In a 400 A fuse holder, this conductor joins the lower fuse contact to the cable terminal. Datum: axis of the fuse stud and front face of the contact.

- M8 stud, tightened to 12.5 kN on a fuse blade 41 mm wide. The support behind has a seat 32.5 mm wide. A countersunk 4.2 mm screw fixes the contact 13 mm above the stud.
- The conductor turns back on a line 27 mm below the stud.
- Terminal box 32 mm long, centred 81.9 mm below the stud. The conductor slides into a groove 33 mm wide and 5.4 mm high, its front face 87 mm behind the datum. A cable is pressed onto it there with 14 kN.
- A 4.8 mm screw holds it to the base 52.5 mm below the stud.
- 400 A for weeks on end, indoors.
- Yearly need 12,000; keep copper scrap down.

All three poles use the same piece, so 12,000 a year pay for a press tool. I keep the blank a plain rectangle 32 mm wide and shear it from strip of that width, which leaves no scrap but the holes. Section 32 x 5 mm gives 2.5 A/mm² at 400 A, and about 3 beside the 5.2 mm screw hole.

Two bends make a Z: contact pad, riser, tail. Their inside radius is 5 mm, one thickness, so the copper doesn't crack. The pad runs 20 mm above the stud, enough for the countersunk fixing screw, whose head stays below the blade. The tail ends flush with the far end of the terminal box, so the cable has copper under it over the box's whole 32 mm.

The surface is tumbled, then silver-plated 5 microns for the two pressed joints.

The part in FreeCAD (millimetres):

```python
"""Load track. From the lower fuse pad to the tail in the terminal.

The fuse stud's axis lies at x = 0, z = 165.5, and the contact's front face at y = -9; y runs to the rear, z up.
"""

import FreeCAD as App
import Part
from FreeCAD import Vector

SIDES = (-1, 1)
SEAT_Y = 83
FACE_Z = 232
BOLT_PITCH = 133
BOLTS = (FACE_Z - BOLT_PITCH / 2, FACE_Z + BOLT_PITCH / 2)
BOLT_HOLE = 8.5
TRACK_W, TRACK_T, TRACK_R, TRACK_HOLE = 32, 5, 5, 5.2
PAD_Y, PAD_END, RISER, PAD_SCREW, SUNK_HOLE, SUNK_D = -9, 20, 27, 13, 4.5, 9.4
LOAD_RISER = BOLTS[0] - RISER
TAIL_SCREW = 113
TAIL_Y = SEAT_Y - TRACK_T
BOX_L = 32
BOX_Z = 83.6
BACK = Vector(0, 1, 0)


def strip(top, riser, bottom):
    """A length of track: a Z drawn sharp in y and z, then rounded at its two bends."""
    t = TRACK_T / 2
    outer = [(PAD_Y, riser - t), (SEAT_Y, riser + t)]
    inner = [(TAIL_Y, riser - t), (PAD_Y + TRACK_T, riser + t)]
    outline = [
        (PAD_Y, top), outer[0], inner[0], (TAIL_Y, bottom),
        (SEAT_Y, bottom), outer[1], inner[1], (PAD_Y + TRACK_T, top),
    ]
    points = [Vector(-TRACK_W / 2, y, z) for y, z in outline]
    profile = Part.Face(Part.makePolygon(points + points[:1]))
    body = profile.extrude(Vector(TRACK_W, 0, 0))
    for corners, radius in ((inner, TRACK_R), (outer, TRACK_R + TRACK_T)):
        middles = [Vector(0, y, z) for y, z in corners]
        bends = [e for e in body.Edges
                 if any(e.CenterOfMass.distanceToPoint(m) < 0.01 for m in middles)]
        body = body.makeFillet(radius, bends)
    return body


def pad_holes(end):
    """For the fuse stud, and for the countersunk screw into the support behind."""
    bolt = Vector(0, PAD_Y, BOLTS[end])
    screw = Vector(0, PAD_Y, BOLTS[end] - SIDES[end] * PAD_SCREW)
    sink = (SUNK_D - SUNK_HOLE) / 2  # 90 degree countersink
    return [
        Part.makeCylinder(BOLT_HOLE / 2, TRACK_T, bolt, BACK),
        Part.makeCylinder(SUNK_HOLE / 2, TRACK_T, screw, BACK).fuse(
            Part.makeCone(SUNK_D / 2, SUNK_HOLE / 2, sink, screw, BACK)),
    ]


track = strip(BOLTS[0] + PAD_END, LOAD_RISER, BOX_Z - BOX_L / 2)
for hole in pad_holes(0):
    track = track.cut(hole)
track = track.cut(Part.makeCylinder(TRACK_HOLE / 2, TRACK_T, Vector(0, TAIL_Y, TAIL_SCREW), BACK))

result = track
Part.show(result)
```
